Stands a camera mast on the lid of a remote-controlled loader.
- Mast: 20 mm aluminium rod, upright, with an M8 thread 20 mm deep in its lower end.
- Lid: flat 3 mm aluminium sheet. A plate 240 × 100 mm can be placed under it and tapped to suit.
- The foot sits flat on the lid; nothing may stick out below it.
- Load: a camera 0.5 m above the lid may brush a roof with 100 N from any side.
- The mast must come off from above, without opening the lid.
- Hosed down; weight on the lid counts, as it is lifted by hand.
- 40 a year.

A brush with the roof gives 100 N × 0.5 m = 50 N m, from any side, so the foot is round: a 130 mm disc. Four M6 screws on a 100 mm circle go through the lid into the plate below. They stand 71 mm apart, so a pair holds 50 ÷ 0.071 = 700 N, and the thin lid is clamped between two stiff plates.

The mast is held by one M8 countersunk screw from below. That sets the thickness: at 12 mm the cone takes 4.7 mm and 7.3 mm of straight hole remain. An M8 × 25 then reaches 13 mm into the rod, and its head stays below the face. The 50 N m pry on it over the rod's 10 mm radius with 5 kN, which an M8 bears.

Aluminium 6061-T6 keeps the disc near 0.4 kg. It is laser cut, drilled and countersunk. With the four outer screws undone, foot and mast lift off together from above. If these four alone held the plate below, it would then be loose, and fitting them again would need the lid off. Worse, it would be loose metal over the loader's batteries. So the plate is to have two M6 × 10 button head screws of its own through the lid, 100 mm to each side of the mast, where their heads clear the disc by 30 mm. The lid's designer is asked for two 6.6 mm holes there, and the plate's designer for two M6 threads in line with them. The screws reach 7 mm into the plate, so at 8 mm thick it hides their ends. It then stays up, and foot and mast also go back on from above. The model has only the foot, so these holes and threads are still open, and must be settled before this is made.

CAD program (build123d, mm):

```python
"""Mast foot."""

from functools import cache
from math import cos, radians, sin
from build123d import *

X, Y, Z = Vector(1, 0, 0), Vector(0, 1, 0), Vector(0, 0, 1)
CLEAR = {3: 3.4, 4: 4.5, 5: 5.5, 6: 6.6, 8: 9, 10: 11, 12: 13.5, 14: 15.5, 16: 17.5, 20: 22, 24: 25}


def toward(start, length, angle):
    return start[0] + length * cos(radians(angle)), start[1] + length * sin(radians(angle))


def ring(d, count, first=0):
    return [toward((0, 0), d / 2, first + 360 * k / count) for k in range(count)]


FOOT_T = 12
FOOT_SCREWS = ring(100, 4, 45)
PLANES = {"x": Plane.YZ, "y": Plane.XZ, "z": Plane.XY}
WAYS = {"x": X, "y": Y, "z": Z}
CUT = Mode.SUBTRACT


def face_at(axis, level):
    return PLANES[axis].offset(-level if axis == "y" else level)


def pad(axis, sketch, a, b, mode=Mode.ADD):
    """Extrudes a sketch from a to b along an axis."""
    extrude(face_at(axis, min(a, b)) * sketch, abs(b - a), dir=WAYS[axis], mode=mode)


def boss(axis, d, a, b, spots=((0, 0),), mode=Mode.ADD):
    with BuildSketch() as sketch:
        with Locations(*spots):
            Circle(d / 2)
    pad(axis, sketch.sketch, a, b, mode)


def hole(axis, d, a, b, spots=((0, 0),)):
    boss(axis, d, a, b, spots, CUT)


def countersink(axis, d, mouth, level, inward, spots=((0, 0),)):
    """A 90 degree cone from the diameter mouth at a face down to the hole d."""
    for spot in spots:
        with Locations(Plane(face_at(axis, level).from_local_coords(spot), z_dir=WAYS[axis] * inward)):
            Cone(mouth / 2, d / 2, (mouth - d) / 2, align=(Align.CENTER, Align.CENTER, Align.MIN), mode=CUT)


@cache
def make_mast_foot():
    with BuildPart() as part:
        boss("z", 130, 0, FOOT_T)
        hole("z", CLEAR[6], 0, FOOT_T, FOOT_SCREWS)
        hole("z", CLEAR[8], 0, FOOT_T)
        countersink("z", CLEAR[8], 18.4, 0, 1)
    return part.part


result = make_mast_foot()
```
